This housing section closes a servo motor's frame and holds its brake, rear bearing and encoder in line. Sizes in mm; z runs rearward from the frame joint, y up.
- Frame: 56 bore; outline 60 square less 10 × 10 corners. Four M3 through screws at (27, -16.5) and each quarter turn on.
- Brake: 51.9 across, rear face at z 21; three M2 × 14 screws from behind, radius 22.9, at 35, 145 and 270°.
- Bearing: 22 × 6 from z 21.5, free to slide, with 1 for a spring washer behind. 67 N radially.
- Encoder: 40 foot at z 30; M2 screws at x ±22.5, seated at z 31.
- Cover: at z 32.5, with a 51.7 lip; M2.5 screws at (27, 16.5) and each quarter turn on.
- Brake receptacle: seated at (2.5, 31.2, 20.5); M1.6 screws ±(6.1, 2.4) off in x and z, M2 ±(9.5, 0), pins between.
- Brake torque 2.1 N m. IP67. 20,000 a year.

Three things must run true to the frame: brake, bearing and encoder. One casting holds all three seats. It is die-cast in A380 with 0.5 mm of stock and then turned from both ends.

From the front come a 55.92 mm spigot with its O-ring groove, a 52.4 mm room for the brake and a 52 mm register, 2 mm long, that centres it. The bearing seat follows in a boss, with a 17 mm lip behind the spring washer. From the rear, a 52 mm recess ends in the encoder's 40 mm seat.

The brake's torque puts only 2.1 / 0.0229 / 3 = 31 N on each screw, and columns stand under them. The lobes are cored to walls of about 1.5 mm for 12 mm from the joint. The through screws' heads sink into open notches under the cover. Every thread that opens outward is blind.

The thinnest places are the 0.7 mm left under one of the receptacle's M1.6 holes and the 1 mm under the O-ring groove and beside the through screws.

CAD program (CadQuery, mm):

```python
"""Rear casting."""

from math import cos, radians, sin, tan
import cadquery as cq

SPIGOT_PLAY = 0.08
LEAD_IN = 0.4
STOCK = 0.5
PITCH = {1.6: 0.35, 2: 0.4, 2.5: 0.45, 3: 0.5, 5: 0.8}  # ISO 261, coarse
CLEARANCE = {1.6: 1.8, 2: 2.4, 2.5: 2.9, 3: 3.4, 5: 5.5}  # ISO 273
DRILL_POINT = 140
GROOVE_DEPTH = 0.8
GROOVE_WIDTH = 1.4
SQUARE, FLAT, RELIEF_R, EDGE_R = 60, 40, 4, 1
CASTING_AT = 73.5
CAP_AT = 106
LOBE_OUT, LOBE_ACROSS = 27, 16.5  # a screw in each of the eight lobes
SPIGOT_L = 4
SEAL_FROM_FACE = 1.2
BOSS_R = 21
TIE_SCREW = 3
STATOR_D = 56
PAD_CORNER_R = 1.5
PLUG_SCREW = 2
PLUG_THREAD = 3.2
REAR_BEARING, REAR_BEARING_AT = (10, 22, 6, 13.8), 95  # 6900
PLATE_AT = 67.8
PLATE_T = 2.5
LINING_T = 1
DISC_T = 1
ARMATURE_T = 3
BRAKE_GAP = 0.2
BRAKE_D = 52
YOKE_L = 18
BRAKE_SCREW = 2
YOKE_SCREW_R, YOKE_SCREW_ANGLES = 22.9, (35, 145, 270)  # uneven, so that the brake goes in only with its socket up
DISC_AT = PLATE_AT + PLATE_T
ARMATURE_AT = DISC_AT + 2 * LINING_T + DISC_T
YOKE_AT = ARMATURE_AT + ARMATURE_T + BRAKE_GAP
CASTING_L, CASTING_DRAFT = CAP_AT - CASTING_AT, 0.5
CAVITY_R, CAVITY_FLOOR, REGISTER_L = 26.2, 27, 2
YOKE_SEAT = YOKE_AT + YOKE_L - CASTING_AT
REAR_BOSS_R, COLUMN_R, WASHER_ROOM, LIP_HOLE_D = 14, 2.6, 1, 17
CASTING_WALL, LOBE_FLOOR = 1.5, 12
RECESS_D, RECESS_FLOOR = 52, 31
HEAD_NOTCH_W, HEAD_NOTCH_DEPTH = 6.6, 2.5
PAD_X, PAD_W, PAD_FROM, PAD_H, BRAKE_PLUG_SCREWS = 2.5, 23, 88, 1.2, 19
CAP_SCREW = 2.5
CAP_THREAD = 5.3
BRAKE_PLUG_AT = 94
BRAKE_EARS = (6.1, 2.4)
SMALL_SCREW, SMALL_THREAD = 1.6, 3.6
BRAKE_WAY_D = 4.5
ENCODER_AT = 103.5
BASE_D = 40
BASE_EAR_R = 22.5
BASE_SCREW = 2
BASE_THREAD = 4.3


def polar(r, angle):
    return r * cos(radians(angle)), r * sin(radians(angle))


def slope(angle):
    return tan(radians(angle))


def round_the_body(x, y):
    return [(x, y), (-y, x), (-x, -y), (y, -x)]


TIE_HOLES = round_the_body(LOBE_OUT, -LOBE_ACROSS)
CAP_HOLES = round_the_body(LOBE_OUT, LOBE_ACROSS)
YOKE_HOLES = [polar(YOKE_SCREW_R, a) for a in YOKE_SCREW_ANGLES]
BASE_HOLES = [(BASE_EAR_R, 0), (-BASE_EAR_R, 0)]
BRAKE_PLUG_HOLES = [(i * BRAKE_PLUG_SCREWS / 2, 0) for i in (-1, 1)]
BRAKE_EAR_HOLES = [(BRAKE_EARS[0], -BRAKE_EARS[1]), (-BRAKE_EARS[0], BRAKE_EARS[1])]


def turned(points):
    """(radius, z) points revolved round the motor's axis."""
    return cq.Workplane("XZ").polyline(points).close().revolve(360, (0, 0, 0), (0, 1, 0))


def level(z):
    return cq.Workplane("XY", origin=(0, 0, z))


def body_outline():
    return (
        cq.Sketch()
        .rect(SQUARE, FLAT)
        .rect(FLAT, SQUARE)
        .clean()
        .vertices("<X or >X or <Y or >Y")
        .fillet(EDGE_R)
        .reset()
        .vertices(cq.selectors.BoxSelector((-FLAT / 2 - 1, -FLAT / 2 - 1, -1), (FLAT / 2 + 1, FLAT / 2 + 1, 1)))
        .fillet(RELIEF_R)
        .reset()
    )


def lobe_pocket(inside_r, wall, corner):
    """What is left of a lobe inside its wall and outside a circle."""
    x, y = SQUARE / 2 - wall, FLAT / 2 - wall
    return (
        cq.Sketch()
        .push([(x / 2, y / 2)])
        .rect(x, y)
        .reset()
        .circle(inside_r, mode="s")
        .vertices()
        .fillet(corner)
        .reset()
    )


def drill_depth(size, thread):
    """To the end of the full diameter under a blind thread."""
    return thread + 2 * PITCH[size]


def tapped_holes(plane, points, size, thread):
    """Blind threads with their mouths on a workplane, pointing down."""
    core, floor = (size - PITCH[size]) / 2, -drill_depth(size, thread)
    hole = turned([(0, 0), (size / 2, 0), (size / 2, -thread), (core, -thread), (core, floor), (0, floor - core / slope(DRILL_POINT / 2))]).val()
    return plane.pushPoints(points).eachpoint(lambda loc: hole.moved(loc), True)


def round_spigot(d, face, way):
    """What is turned away round a spigot that stands on a face, with its O-ring groove and lead-in."""
    r, far, groove = (d - SPIGOT_PLAY) / 2, SQUARE, d / 2 - GROOVE_DEPTH
    points = [(far, 0), (r, 0), (r, SEAL_FROM_FACE), (groove, SEAL_FROM_FACE), (groove, SEAL_FROM_FACE + GROOVE_WIDTH), (r, SEAL_FROM_FACE + GROOVE_WIDTH),
              (r, SPIGOT_L - LEAD_IN), (r - LEAD_IN, SPIGOT_L), (BOSS_R + 2, SPIGOT_L), (BOSS_R + 2, SPIGOT_L + 1), (far, SPIGOT_L + 1)]
    return turned([(x, face + way * z) for x, z in points])


SEAT_FROM = REAR_BEARING_AT - CASTING_AT
SEAT_TO = SEAT_FROM + REAR_BEARING[2] + WASHER_ROOM
BASE_SEAT = ENCODER_AT - CASTING_AT
REGISTER = [(CAVITY_R + LEAD_IN, -SPIGOT_L), (CAVITY_R, 2 * LEAD_IN - SPIGOT_L), (CAVITY_R, YOKE_SEAT - REGISTER_L), (BRAKE_D / 2, YOKE_SEAT - REGISTER_L + LEAD_IN),
            (BRAKE_D / 2, YOKE_SEAT), (REAR_BOSS_R + 1, YOKE_SEAT)]
REAR_SEAT = [(REAR_BEARING[1] / 2 + LEAD_IN, SEAT_FROM), (REAR_BEARING[1] / 2, SEAT_FROM + LEAD_IN), (REAR_BEARING[1] / 2, SEAT_TO), (LIP_HOLE_D / 2, SEAT_TO), (LIP_HOLE_D / 2, BASE_SEAT + STOCK)]
RECESS = [(RECESS_D / 2 + LEAD_IN / 4, CASTING_L), (RECESS_D / 2, CASTING_L - LEAD_IN), (RECESS_D / 2, RECESS_FLOOR), (BASE_D / 2 + LEAD_IN / 2, RECESS_FLOOR),
          (BASE_D / 2, RECESS_FLOOR - LEAD_IN / 2), (BASE_D / 2, BASE_SEAT), (LIP_HOLE_D / 2 - 1, BASE_SEAT)]


def on_pad():
    """Workplane on the brake receptacle's face, its y toward the shaft end."""
    return cq.Workplane(cq.Plane((PAD_X, SQUARE / 2 + PAD_H, BRAKE_PLUG_AT - CASTING_AT), (1, 0, 0), (0, 1, 0)))


def rear_casting_blank():
    back, nose = CASTING_L + STOCK, -SPIGOT_L - STOCK
    seat, hole, cavity = REAR_BEARING[1] / 2, LIP_HOLE_D / 2 - STOCK, CAVITY_R - 0.4
    casting = level(back).placeSketch(body_outline()).extrude(-back - STOCK, taper=CASTING_DRAFT)
    casting = casting.union(turned([(0, nose), (STATOR_D / 2 + STOCK - 0.1, nose), (STATOR_D / 2 + STOCK + 0.1, -STOCK), (0, -STOCK)]))
    # pad of the brake receptacle
    pad = (
        cq.Workplane("XY", origin=(PAD_X, SQUARE / 2, back))
        .rect(PAD_W + 0.6, 2 * (PAD_H + STOCK + 0.2))
        .extrude(PAD_FROM - CASTING_AT - back, taper=1)
        .faces("<Z")
        .edges("|Y")
        .fillet(PAD_CORNER_R)
    )
    casting = casting.union(pad)
    # room for the brake, round the bearing boss
    room = [(0, nose), (cavity, nose), (cavity - 0.6, CAVITY_FLOOR), (REAR_BOSS_R + 0.45, CAVITY_FLOOR), (REAR_BOSS_R, SEAT_FROM),
            (seat - 0.25, SEAT_FROM), (seat - 0.75, SEAT_TO - STOCK), (hole, SEAT_TO - STOCK), (hole - 0.25, BASE_SEAT + STOCK), (0, BASE_SEAT + STOCK)]
    room_section = (
        cq.Sketch()
        .polygon([*room, room[0]])
        .vertices(cq.selectors.BoxSelector((REAR_BOSS_R, CAVITY_FLOOR - 0.1, -1), (CAVITY_R, CAVITY_FLOOR + 0.1, 1)))
        .fillet(1)
        .reset()
    )
    casting = casting.cut(cq.Workplane("XZ").placeSketch(room_section).revolve(360, (0, 0, 0), (0, 1, 0)))
    # pockets that core the lobes out
    mouth, floor = [lobe_pocket(STATOR_D / 2 + STOCK + 0.2 + lean, CASTING_WALL + lean, 1.5 - lean) for lean in (0, 0.35)]
    pocket = level(-STOCK).placeSketch(mouth, floor.moved(cq.Location((0, 0, LOBE_FLOOR + STOCK)))).loft(ruled=True)
    for lobe in (pocket, pocket.mirror("XZ")):
        for angle in (0, 90, 180, 270):
            casting = casting.cut(lobe.rotate((0, 0, 0), (0, 0, 1), angle))
    # columns stand under the brake's screws and the encoder's
    column_l = CAVITY_FLOOR + 1 - YOKE_SEAT + STOCK
    for x, y in YOKE_HOLES:
        column = cq.Solid.makeCone(COLUMN_R, COLUMN_R + 0.5, column_l, cq.Vector(x, y, CAVITY_FLOOR + 1 - column_l))
        casting = casting.union(cq.Workplane(obj=column))
    for x, y in BASE_HOLES:
        column = cq.Solid.makeCone(COLUMN_R - 0.4, COLUMN_R, 4.5, cq.Vector(x, y, CAVITY_FLOOR + 1 - 4.5))
        casting = casting.union(cq.Workplane(obj=column))
    # recess for the encoder
    recess = [(0, back), (RECESS_D / 2 - 0.3, back), (RECESS_D / 2 - 0.7, RECESS_FLOOR + STOCK), (BASE_D / 2 - STOCK, RECESS_FLOOR + STOCK), (BASE_D / 2 - STOCK - 0.2, BASE_SEAT + STOCK), (0, BASE_SEAT + STOCK)]
    return casting.cut(turned(recess))


casting = (
    rear_casting_blank()
    .cut(round_spigot(STATOR_D, 0, -1))
    .cut(turned([*REGISTER, (REGISTER[-1][0], REGISTER[0][1])]))
    .cut(turned([(0, SEAT_FROM), *REAR_SEAT, (0, BASE_SEAT + STOCK)]))
    .cut(turned([(0, CASTING_L + 1), (SQUARE, CASTING_L + 1), (SQUARE, CASTING_L), *RECESS, (0, BASE_SEAT)]))
)
# through screws, their heads sunk in open notches
casting = casting.cut(level(0).pushPoints(TIE_HOLES).circle(CLEARANCE[TIE_SCREW] / 2).extrude(CASTING_L))
notches = (
    level(CASTING_L)
    .pushPoints(round_the_body(LOBE_OUT + HEAD_NOTCH_W / 2, -LOBE_ACROSS - HEAD_NOTCH_W / 2))
    .rect(2 * HEAD_NOTCH_W, 2 * HEAD_NOTCH_W)
    .extrude(-HEAD_NOTCH_DEPTH)
    .edges("|Z")
    .fillet(HEAD_NOTCH_W / 2)
)
casting = (
    casting.cut(notches)
    .cut(tapped_holes(level(CASTING_L), CAP_HOLES, CAP_SCREW, CAP_THREAD))
    .cut(level(RECESS_FLOOR).pushPoints(YOKE_HOLES).circle(CLEARANCE[BRAKE_SCREW] / 2).extrude(YOKE_SEAT - RECESS_FLOOR))
    .cut(tapped_holes(level(RECESS_FLOOR), BASE_HOLES, BASE_SCREW, BASE_THREAD))
)
# the brake receptacle's face, the way for its pins, its threads and those of its plug
casting = (
    casting.cut(on_pad().rect(SQUARE, SQUARE).extrude(2))
    .cut(on_pad().circle(BRAKE_WAY_D / 2).extrude(-9))
    .cut(tapped_holes(on_pad(), BRAKE_EAR_HOLES, SMALL_SCREW, SMALL_THREAD))
    .cut(tapped_holes(on_pad(), BRAKE_PLUG_HOLES, PLUG_SCREW, PLUG_THREAD))
)

result = casting
```
